- Carries a mitre gear at one end and a toothed-belt pulley at the other, inside a robot's wrist.
- Datum: the point where the gear's axis meets that of its mate. Keep 9 mm clear of it.
- Gear: bore 8, hub ending at 19, with an M3 set screw at 16.
- Two 608 bearings (bore 8) from 27 to 34 and 38 to 45, with an 8 mm lip seal between them.
- Pulley: bore 8, from 45 to 55, with a 2 mm keyway. A countersunk M3 washer holds it, seated at 53.5.
- Up to 4,500 rpm both ways, 0.9 N m peak.
- Bearings and seal must go on without force through the balls.
- 240 a year, two in each wrist.

Torque is small: 0.9 N m gives 9 MPa in a full Ø8 section, and even twice that at the keyseat would be little. The reversals and the fits matter more. I turn it from quenched and tempered 42CrMo4, which needs no hardening afterwards and so keeps its size.

A collar of Ø10.4 from 19 to 27 separates gear and bearings and locates both. Beyond it the journal is Ø7.97, so the bearings slide on by hand and are held by retaining compound. Between them, from 34 to 38, the seal's track is plunge-ground to Ra 0.2 to 0.8: turning leaves a fine thread, which would pump grease past the lip in one of the two senses. The gear sits on the Ø8 end, also bonded, and its set screw bears on a flat 0.4 mm deep, which keeps any burr out of the bore.

The pulley has no room for a hub. A 2 mm keyseat runs out at the shaft's end, and the key carries about 0.9 / 0.004 = 225 N. An M3 thread 9.5 mm deep takes the washer's screw.

The part in build123d (millimetres):

```python
"""Cross shaft small."""

import math
from dataclasses import dataclass
from build123d import *

def polar(r, angle, about=(0, 0)):
    return about[0] + r * math.cos(math.radians(angle)), about[1] + r * math.sin(math.radians(angle))


def facing(normal, origin=(0, 0, 0), x=None):
    """A work plane that looks along normal."""
    return Plane(origin, x_dir=x or ((0, 1, 0) if abs(normal[0]) > 0.9 else (1, 0, 0)), z_dir=normal)


def contour(circles, inset=0.0):
    """The face inside a band laid anticlockwise round circles (x, y, r); a negative r is a hollow, 0 a sharp corner."""
    discs = [(Vector(x, y), r - inset) for x, y, r in circles]
    normals, edges = [], []
    for (a, p), (b, q) in zip(discs, discs[1:] + discs[:1]):
        normals.append(math.degrees(math.atan2((b - a).Y, (b - a).X) - math.acos((p - q) / (b - a).length)))
    for k, (centre, r) in enumerate(discs):
        arrive, leave, (following, q) = normals[k - 1], normals[k], discs[(k + 1) % len(discs)]
        turn = (leave - arrive) % 360 if r > 0 else -((arrive - leave) % 360)
        if r:
            edges.append(Edge.make_three_point_arc(*(centre + Vector(polar(r, arrive + turn * t)) for t in (0, 0.5, 1))))
        edges.append(Edge.make_line(centre + Vector(polar(r, leave)), following + Vector(polar(q, leave))))
    return Face(Wire(edges))


def oblong(x0, x1, y0, y1, r=0):
    """Circles for the contour of a rectangle with round corners."""
    return [(x0 + r, y0 + r, r), (x1 - r, y0 + r, r), (x1 - r, y1 - r, r), (x0 + r, y1 - r, r)]


def prism(face, z0, z1, plane=Plane.XY):
    return Solid.extrude(plane.offset(z0) * face, plane.z_dir * (z1 - z0))


def half_section(profile):
    """The face inside points (r, z); a third number breaks that corner: a chamfer, or if negative a round."""
    edges, ends = [], []
    for k, (r, z, *size) in enumerate(profile):
        corner = Vector(r, z)
        back, on = ((Vector(*near[:2]) - corner).normalized() for near in (profile[k - 1], profile[(k + 1) % len(profile)]))
        half, size = math.radians(back.get_angle(on)) / 2, sum(size)
        leg = size if size >= 0 else -size / math.tan(half)
        ends.append((corner + back * leg, corner + on * leg))
        if size > 0:
            edges.append(Edge.make_line(*ends[-1]))
        elif size < 0:
            edges.append(Edge.make_three_point_arc(ends[-1][0], corner + (back + on).normalized() * (size - size / math.sin(half)), ends[-1][1]))
    return Face(Wire(edges + [Edge.make_line(a[1], b[0]) for a, b in zip(ends, ends[1:] + ends[:1])]))


def spun(profile, plane=Plane.XY):
    """The profile revolved about the plane's normal."""
    return plane * Solid.revolve(Plane.XZ * half_section(profile), 360, Axis.Z)


PITCH = {3: 0.5, 4: 0.7, 5: 0.8, 6: 1, 8: 1.25, 10: 1.5, 12: 1.75, 16: 2, 20: 2.5}
DRILL_POINT = 140
BOND = 0.03


@dataclass
class Pocket:
    """A face milled from top down to floor."""
    face: Face
    top: float
    floor: float
    cutter: float = 20
    skimmed: bool = False  # only its wall has stock

    def rooms(self):
        return [prism(self.face, self.floor, self.top)]


@dataclass
class Holes:
    """Drilled holes; depth is that of the full diameter, the thread or the reamed length."""
    points: list
    top: float
    d: float
    depth: float
    pitch: float = 0
    reamed: bool = False
    sunk: float = 0
    point: float = DRILL_POINT

    @property
    def drill(self):
        return round(self.d - 0.2, 1) if self.reamed else self.d - self.pitch

    @property
    def drill_depth(self):
        return self.depth + 2 * self.pitch + 0.5 * self.reamed

    def rooms(self):
        r, core = self.d / 2, self.drill / 2
        mouth = [(r, r - self.sunk / 2), (self.sunk / 2, 0)] if self.sunk else [(r, 0)]
        step = [(core, -self.depth), (r, -self.depth)] if core < r else []
        hole = spun([(0, -self.drill_depth - core / math.tan(math.radians(self.point / 2))), (core, -self.drill_depth), *step, *mouth, (0, 0)])
        return [Pos(x, y, self.top) * hole for x, y in self.points]


def tapped(points, top, m, depth):
    return Holes(points, top, m, depth, PITCH[m])


def machine(work):
    """Cuts each (plane, features) out of the part being built."""
    for plane, features in work:
        for feature in features:
            add([plane * room for room in feature.rooms()], mode=Mode.SUBTRACT)


TOP = Plane.XY
BEARINGS = {"678": (8, 12, 3.5, "miniature ball bearing 678-2RS, sealed, 8 x 12 x 3.5"), "688": (8, 16, 5, "BEARING 688"), "698": (8, 19, 6, "BEARING 698"), "608": (8, 22, 7, "BEARING 608"),
            "6803": (17, 26, 5, "BEARING 6803"), "6903": (17, 30, 7, "BEARING 6903"), "6906": (30, 47, 9, "ball bearing 6906, 30 x 47 x 9"),
            "6806": (30, 42, 7, "thin section bearing 30 x 42 x 7, radial, sealed, 2.9 kN"), "6808": (40, 52, 7, "thin section bearing 40 x 52 x 7, radial, 3.4 kN"),
            "6810": (50, 65, 7, "thin section bearing 50 x 65 x 7, radial, 6.1 kN"), "6812": (60, 78, 10, "thin section bearing 60 x 78 x 10, radial, 11.4 kN"),
            "08008": (80, 96, 8, "thin section bearing 80 x 96 x 8, four-point, sealed, 7.7 kN"), "6820": (100, 125, 13, "thin section bearing 100 x 125 x 13, radial, sealed, 18.3 kN")}


def keyseat(length, width, at=0):
    return contour([(at - (length - width) / 2, 0, width / 2), (at + (length - width) / 2, 0, width / 2)])


KEY_SIDE = facing((1, 0, 0), x=(0, 0, 1))
ROD_D, TUBE_D, FLAT = 8, 17, 0.4  # the light shafts, the bend tube, and the depth of the flats under their set screws
SET_SCREW_WAYS = {ROD_D: (0,), TUBE_D: (0, 90)}


def flats(*spans, d=ROD_D):
    return [(Plane(Rot(0, 0, way) * KEY_SIDE.location), [Pocket(contour(oblong(*span, -d / 2 - 1, d / 2 + 1, 2)), d / 2 + 1, d / 2 - FLAT, cutter=3) for span in spans]) for way in SET_SCREW_WAYS[d]]


CHEEK_KEY = (2, 8)
CHEEK_KEY_FLOOR = 2.8
CHEEK_SEAT = 8.5
END_THREAD = 9.5


def end_keyseat(end):
    """It runs out at the shaft's end."""
    width, length = CHEEK_KEY
    return KEY_SIDE, [Pocket(keyseat(length + width, width, end - math.copysign(CHEEK_SEAT - width, end) / 2), ROD_D / 2, CHEEK_KEY_FLOOR, cutter=1.5, skimmed=True)]


CHEEK_OUT = 45
MITRES = {"large": (1.25, 32, 6, 27), "small": (1, 24, 5, 19)}  # module, teeth, face width, apex to the hub's end


def mitre_flat(size):
    hub = MITRES[size][3]
    return hub - 5.5, hub - 0.5


CROSS_BEARINGS = (MITRES["large"][3], CHEEK_OUT - BEARINGS["608"][2])
CROSS_END = CHEEK_OUT + CHEEK_SEAT
CROSS_SHAFT_JIG = [(TOP, [tapped([(0, 0)], CROSS_END, 3, END_THREAD)])]


def cross_shaft_profile(size):
    """The large gear lies against the bearing, and a head holds it there; the small one lies against a collar.
    The journal slides through both bearings by hand, and is bonded in them."""
    hub, r, collar, journal, end = MITRES[size][3], ROD_D / 2, ROD_D / 2 + 1.2, (ROD_D - BOND) / 2, CROSS_END
    start = {"large": [(0, 14.5), (collar, 14.5, 0.5), (collar, 16.8), (journal, 16.8)],
             "small": [(0, 9), (r, 9, 0.5), (r, hub), (collar, hub), (collar, CROSS_BEARINGS[0]), (journal, CROSS_BEARINGS[0])]}[size]
    return [*start, (journal, end, 0.5), (0, end)]


size = "small"
profile = cross_shaft_profile(size)
work = [*flats(mitre_flat(size)), end_keyseat(CROSS_END), *CROSS_SHAFT_JIG]

with BuildPart() as piece:
    with BuildSketch(Plane.XZ):
        add(half_section(profile))
    revolve(axis=Axis.Z)
    machine(work)

result = piece.part
```
